Copper loses its spring when hot, so each leaf of our plug-in jaws needs something behind it to keep up the contact pressure. A product has six leaves: 9,000 pieces a year.

Datum: the front end of the leaf's root, on the jaw's mid-plane, with y forward. The leaf is 34 mm wide. Its outer face is 5 mm from the mid-plane along the root, which runs 34 mm back from the datum. It rises evenly to 7 mm at y 46, where two fingers side by side must be pressed inward.

Two M6 bolts clamp the root, 9 and 25 mm behind the datum. Between y 1 and 14 everything must pass a slot whose wall is 10.5 mm from the mid-plane. The jaw is bolted together first and then pushed through this slot from behind.

Press with about 70 N on the pair of fingers when the jaw is empty. When the bar enters, the leaf's face at y 46 moves out a further 0.7 mm.

Force over a small travel in a flat space means a leaf spring. It is 2 mm spring steel, 34 mm wide like the copper. At 9,000 a year it comes from a progressive die, which also punches the two 6.6 mm bolt holes, and gets a zinc flake coat.

From the root it rises to a crown at y 32 and comes down again to y 45. The crown stands about 2 mm off the copper, so ahead of the root the spring touches only at its tip, where the force is wanted. In place it clears the slot's wall by about 2 mm. On the way in the crown, 10.3 mm from the mid-plane, has only 0.2 mm to spare, so the springs may need a squeeze by hand.

As a cantilever of 45 mm its rate is 3EI/L³ = 154 N/mm. The crown is bent 2 degrees further than it sits, which is 0.45 mm at the tip and gives the 70 N. With the bar in, the tip carries 154 x 1.15 = 177 N, and the root sees about 350 MPa, modest for spring steel.

The model, in build123d:

```python
"""Backing spring, drawn as it sits on the leaf. Free, its crown is bent 2 degrees further.

The origin is the brief's datum, but forward is -y; z counts from the mid-plane.
"""

from build123d import *

JAW_W = 34
LEAF_T = 2.5
ROOT_L = 34
ROOT_BOLTS = (9, 25)
KNEE = 46
KNEE_RISE = 2
SPRING_T, SPRING_R, SPRING_CROWN, SPRING_RISE, SPRING_TIP = 2, 12, 32, 3.4, 45
STRAP_T = 5
CLEAR = {6: 6.6, 8: 9}


def bent(path, t, r):
    """Section of bent sheet about its middle line, with inside radius r."""
    with BuildSketch() as sketch:
        with BuildLine():
            FilletPolyline(*path, radius=r + t / 2)
        trace(line_width=t)
    return sketch.sketch


root = STRAP_T / 2 + LEAF_T + SPRING_T / 2
tip = (-SPRING_TIP, root + KNEE_RISE * SPRING_TIP / KNEE)  # bears on the leaf's knee
with BuildPart() as part:
    with BuildSketch(Plane.YZ):
        add(bent([(ROOT_L, root), (0, root), (-SPRING_CROWN, root + SPRING_RISE), tip], SPRING_T, SPRING_R))
    extrude(amount=JAW_W / 2, both=True)
    with Locations(*[(0, y) for y in ROOT_BOLTS]):
        Hole(CLEAR[6] / 2)

result = part.part
```
